The wrist link of a small robot pitches in a fork and holds the motor and reducer that spin the tool. Datum: where the two axes cross; x toward the tool, y left.

Fork: 78 mm wide inside, its root 73 mm behind the datum; the link swings ±120°. On the right a reducer drives it: a 42 mm output face at y = −31, with four M4 threads on a 29 mm circle. Its 52 mm housing stands still and reaches in to y = −34, its 15 mm input shaft to y = −30. On the left is a 30 × 42 × 7 mm ball bearing, through which the motor's leads enter. A 4 mm gauge pin through the left cheek, at x = 34 and z = 12, sets the link's zero.
Tool drive: the reducer seats at x = 50, with a 52 mm body and eight M3 screws on a 62 mm circle. The motor's face is at x = 18, 40 mm square, running back to −57, with a 30 mm pilot and two M4 on a 46 mm circle. A cover closes the rear.

Peak torque is 29 N m, payload 3 kg. 30 a year.

The link is a hollow box with bosses on two crossed axes. At 30 a year I sand cast it in A356 with a core for the motor's room and mill only the ends and the bosses. Cutting it from solid would remove most of the block, and a die would never pay.

The casting runs from x = −32 to 50. The motor's tail sticks out behind, where its plugs can be reached. Bosses 60 mm across end at y = ±37 and leave 2 mm to the fork on each side.

The room is 50 × 48 mm. On the right a 5 mm web takes the M4 screws from inside; their heads still clear the motor by 2 mm. A 22 mm wall carries the motor, whose pilot sits in a bore 6 mm long. On the left the bearing's seat is bored for a press fit, with a shoulder behind it. A pocket at the left rear takes a rubber grip for the leads.

The part in FreeCAD (millimetres):

```python
"""Wrist."""

import math
import FreeCAD as App
import Part
from FreeCAD import Vector

X = Vector(1, 0, 0)
Y = Vector(0, 1, 0)
MIDDLE = [(0, 0)]
FAR = 500  # past any piece that is cut with it
PITCH = {2.5: 0.45, 3: 0.5, 4: 0.7, 5: 0.8, 6: 1, 8: 1.25, 10: 1.5, 22: 1}  # metric coarse, but M22 fine
CLEAR = {2.5: 2.9, 3: 3.4, 4: 4.5, 5: 5.5, 6: 6.6, 8: 9, 10: 11}  # clearance holes
CORE = {2.5: 2.05, 3: 2.5, 4: 3.3, 5: 4.2, 6: 5, 8: 6.8, 10: 8.5}  # tap drills


def ring(pcd, count, start=0):
    """Spots evenly spaced on a circle."""
    return [(pcd / 2 * math.cos(a), pcd / 2 * math.sin(a)) for a in (math.radians(start + 360 * k / count) for k in range(count))]


def plane(origin, x, z):
    """The placement of a face with its local x and its normal z."""
    return App.Placement(Vector(*origin), App.Rotation(x, z.cross(x), z, "ZXY"))


def right(y):
    """The face y to the right of the middle, spots as (x, z)."""
    return plane((0, -y, 0), X, -Y)


def left(y):
    """The face y to the left of the middle, spots as (-x, z)."""
    return plane((0, y, 0), -X, Y)


def front(x):
    """The face at x that looks along +x, spots as (y, z)."""
    return plane((x, 0, 0), Y, X)


def back(x):
    """The face at x that looks along -x, spots as (-y, z)."""
    return plane((x, 0, 0), -Y, -X)


class Holes:
    """Round cuts into a face. how: drill, tap, ream, spot (flat bottom), mill, bore (H7, but N7 on 42 for the bearing) or laser. above: how far the metal stands over the face. lead: the chamfer at its mouth."""

    def __init__(self, what, how, face, spots, d, depth, above=0, through=False, lead=0):
        self.what = what
        self.how = how
        self.face = face
        self.spots = spots
        self.d = d
        self.depth = depth
        self.above = above
        self.through = through
        self.lead = lead


def clear(what, face, spots, thread, depth, how="drill"):
    return Holes(what, how, face, spots, CLEAR[thread], depth, through=True)


LEAD = 0.5  # lead-in at the mouth of each seat and pilot, and on each spigot
RING_PRESS = 0.018
DRAFT = 1.5
SLOPE = math.tan(math.radians(DRAFT))


class FLAT17:
    """A closed strain wave unit with its own crossed roller bearing and seals. It seats on z = 0, the output looks up, the input down."""
    pcd = 62
    count = 8
    screw = 3
    body = 52
    shaft = 15
    out_d = 42
    out_pcd = 29
    out_count = 4
    out_screw = 4


PILOT = 2  # a link reaches so far over the output


class SERVO_50:
    """An AC servo motor with brake and absolute encoder. Its face lies on z = 0, the shaft points up."""
    pilot = 30
    pcd = 46
    screw = 4


J5_OUT = 31
J5_ZERO = (-34, 12)
WRIST_BEARING = (30, 42, 7)
WRIST_ROWS = [(-62, 31, 28, 3.5), (-30, 34, 31, 3.5), (0, 35, 35, 3.2), (30, 36.5, 36.5, 2.4), (57, 37, 37, 2)]
WRIST_TAIL = -32
WRIST_NOSE = 50
WRIST_BOSS_R, WRIST_BOSS_Y = 30, 37
WRIST_ROOM = (50, 48, 8.5)  # wide, high, corner
J5_WEB = 5
J6_WEB = (18, 24)
WRIST_GROOVE = 28.5  # the pocket for the leads' grip reaches so far to the left
WRIST_GRIP = (10, 32, 8, 4)
WRIST_COVER_SCREWS = [(-29, -14), (29, 14)]
WRIST_HOLES = [
    Holes("room for the reducer", "mill", right(WRIST_BOSS_Y), MIDDLE, FLAT17.body + 2, WRIST_BOSS_Y - J5_OUT - PILOT),
    Holes("pilot for the output", "bore", right(J5_OUT + PILOT), MIDDLE, FLAT17.out_d, PILOT, lead=LEAD),
    Holes("room for the input shaft", "drill", right(J5_OUT), MIDDLE, FLAT17.shaft + 2, J5_WEB + 1, through=True),
    clear("output screws", right(J5_OUT), ring(FLAT17.out_pcd, FLAT17.out_count, 45), FLAT17.out_screw, J5_WEB + 1),
    Holes("bearing shoulder", "mill", left(WRIST_BOSS_Y), MIDDLE, WRIST_BEARING[1] - 3, 14),
    Holes("bearing seat", "bore", left(WRIST_BOSS_Y), MIDDLE, WRIST_BEARING[1] - RING_PRESS, WRIST_BEARING[2], lead=LEAD),
    Holes("zero pin", "ream", left(WRIST_BOSS_Y), [J5_ZERO], 4, 7),
    Holes("seats for the screw heads", "spot", left(J5_WEB - J5_OUT), ring(FLAT17.out_pcd, FLAT17.out_count, 45), 8, 0, above=1),
    Holes("reducer seat", "bore", front(WRIST_NOSE), MIDDLE, FLAT17.body, 10, lead=LEAD),
    Holes("room for the hub", "mill", front(WRIST_NOSE - 10), MIDDLE, SERVO_50.pilot + 2, WRIST_NOSE - 10 - J6_WEB[1]),
    Holes("reducer screws", "tap", front(WRIST_NOSE), ring(FLAT17.pcd, FLAT17.count), FLAT17.screw, 7),
    Holes("motor pilot", "bore", back(J6_WEB[0]), MIDDLE, SERVO_50.pilot, J6_WEB[1] - J6_WEB[0], through=True, lead=LEAD),
    Holes("way for the tap", "spot", front(WRIST_NOSE - 10), ring(SERVO_50.pcd, 2, 135), 5, 12),
    Holes("motor screws", "tap", front(WRIST_NOSE - 22), ring(SERVO_50.pcd, 2, 135), SERVO_50.screw, WRIST_NOSE - 22 - J6_WEB[0], through=True),
    Holes("cover screws", "tap", back(WRIST_TAIL), WRIST_COVER_SCREWS, 3, 6)]


def sink(part, features):
    """Cuts holes into the part. A thread stands at its major diameter, with the tap drill's hole beyond it."""
    for f in features:
        for u, v in f.spots:
            tools = [Part.makeCylinder(f.d / 2, f.depth + f.above, Vector(u, v, -f.depth))]
            if f.how == "tap" and not f.through:
                deep = f.depth + 2 * PITCH[f.d]
                tools.append(Part.makeCylinder(CORE[f.d] / 2, deep, Vector(u, v, f.above - deep)))
            if f.how == "ream" and not f.through:
                deep = f.depth + 1
                tools.append(Part.makeCylinder(f.d / 2 - 0.1, deep, Vector(u, v, f.above - deep)))
            if f.lead:
                tools.append(Part.makeCone(f.d / 2, f.d / 2 + f.lead, f.lead, Vector(u, v, f.above - f.lead)))
            for tool in tools:
                part = part.cut(tool.transformed(f.face.toMatrix()))
        part = part.removeSplitter()
    return part


def oblong(width, height, radius, length, face, at=(0, 0)):
    """A block with round corners that stands on a face, or reaches into it if length is negative."""
    corner = Vector(at[0] - width / 2, at[1] - height / 2, min(length, 0))
    box = Part.makeBox(width, height, abs(length), corner)
    box = box.makeFillet(radius, [e for e in box.Edges if e.BoundBox.ZLength > abs(length) / 2])
    return box.transformed(face.toMatrix())


def spline(points, start, end):
    """A cubic spline through the points at the parameters 0, 1, 2 and so on, with the given end derivatives."""
    last = len(points) - 1
    poles = [points[0], points[0] + start * (1 / 3), *points[1:-1], points[-1] - end * (1 / 3), points[-1]]
    for _ in range(60):
        for k in range(2, last + 1):
            a = 1 / 4 if k == 2 else 1 / 6
            c = 1 / 4 if k == last else 1 / 6
            poles[k] = (points[k - 1] - poles[k - 1] * a - poles[k + 1] * c) * (1 / (1 - a - c))
    curve = Part.BSplineCurve()
    curve.buildFromPolesMultsKnots(poles, [4] + [1] * (last - 1) + [4], [float(k) for k in range(last + 1)], False, 3)
    return curve.toShape()


def section(x, y0, y1, z0, z1, n, slope):
    y, half, edges = (y0 + y1) / 2, (y1 - y0) / 2, []
    for high in (z1, z0):
        lean = min(slope * abs(high), 0.6 * half)
        turns = [k * math.pi / 200 for k in range(201)]
        rise = [abs(math.sin(t)) ** (2 / n) if 0 < k < 200 else 0 for k, t in enumerate(turns)]
        fine = [Vector(x, y + (half - lean * r) * math.copysign(abs(math.cos(t)) ** (2 / n), math.cos(t)), high * r) for t, r in zip(turns, rise)]
        run = [0]
        for a, b in zip(fine, fine[1:]):
            run.append(run[-1] + (b - a).Length)
        points = [fine[0]]
        for k in range(1, 12):
            s = run[-1] * k / 12
            i = max(j for j, r in enumerate(run) if r <= s)
            points.append(fine[i] + (fine[i + 1] - fine[i]) * ((s - run[i]) / (run[i + 1] - run[i])))
        points.append(fine[-1])
        size = run[-1] / 12 / math.hypot(lean, high)
        edges.append(spline(points, Vector(0, -lean, high) * size, Vector(0, -lean, -high) * size))
    return Part.Wire(edges)


def even(rows, count):
    """Rows at even steps, on curves that pass through the given ones and never overshoot them."""
    steps = [math.hypot(b[0] - a[0], max(abs(v - u) for u, v in zip(a[1:5], b[1:5]))) for a, b in zip(rows, rows[1:])]
    rates = [[(v - u) / h for u, v in zip(a, b)] for a, b, h in zip(rows, rows[1:], steps)]
    slopes = [rates[0], *([2 * p * q / (p + q) if p * q > 0 else 0 for p, q in zip(a, b)] for a, b in zip(rates, rates[1:])), rates[-1]]
    out = []
    for i in range(count):
        s, k = i * sum(steps) / (count - 1), 0
        while k < len(steps) - 1 and s > steps[k]:
            s, k = s - steps[k], k + 1
        t, h = s / steps[k], steps[k]
        out.append([(1 + 2 * t) * (1 - t) ** 2 * a + t * (1 - t) ** 2 * h * p + t * t * (3 - 2 * t) * b + t * t * (t - 1) * h * q for a, b, p, q in zip(rows[k], rows[k + 1], slopes[k], slopes[k + 1])])
    return out


def sculpted(rows, count=26):
    """A smooth solid along x."""
    rows = even(rows, count)
    near = [(rows[max(k - 1, 0)], rows[min(k + 1, count - 1)]) for k in range(count)]
    steep = [min(math.hypot(1, max(abs(b[1] - a[1]), abs(b[2] - a[2])) / (b[0] - a[0])), 4) for a, b in near]
    return Part.makeLoft([section(*r, SLOPE * s) for r, s in zip(rows, steep)], True, False, False, 8)


def centred(rows):
    return [(x, -y, y, -z, z, n) for x, y, z, n in rows]


def wrist_form():
    skin = sculpted(centred(WRIST_ROWS), count=12)
    boss = Part.makeCylinder(WRIST_BOSS_R, 2 * WRIST_BOSS_Y + 8)
    boss = boss.transformed(right(-WRIST_BOSS_Y - 4).toMatrix())
    return skin.fuse(boss).removeSplitter()


def wrist_room(floor=J6_WEB[0]):
    wide, high, corner = WRIST_ROOM
    return oblong(wide, high, corner, floor - WRIST_TAIL + 30, back(floor))


def grip_seat():
    wide, long, deep, middle = WRIST_GRIP
    return oblong(wide, long, 4.5, -deep, back(WRIST_TAIL), (wide / 2 - WRIST_GROOVE, middle))


wrist = wrist_form()
wrist = wrist.common(Part.makeBox(WRIST_NOSE - WRIST_TAIL, 2 * WRIST_BOSS_Y, 2 * FAR, Vector(WRIST_TAIL, -WRIST_BOSS_Y, -FAR)))
wrist = wrist.cut(wrist_room())
wrist = wrist.cut(grip_seat()).removeSplitter()
wrist = sink(wrist, WRIST_HOLES)

result = wrist
Part.show(result)
```
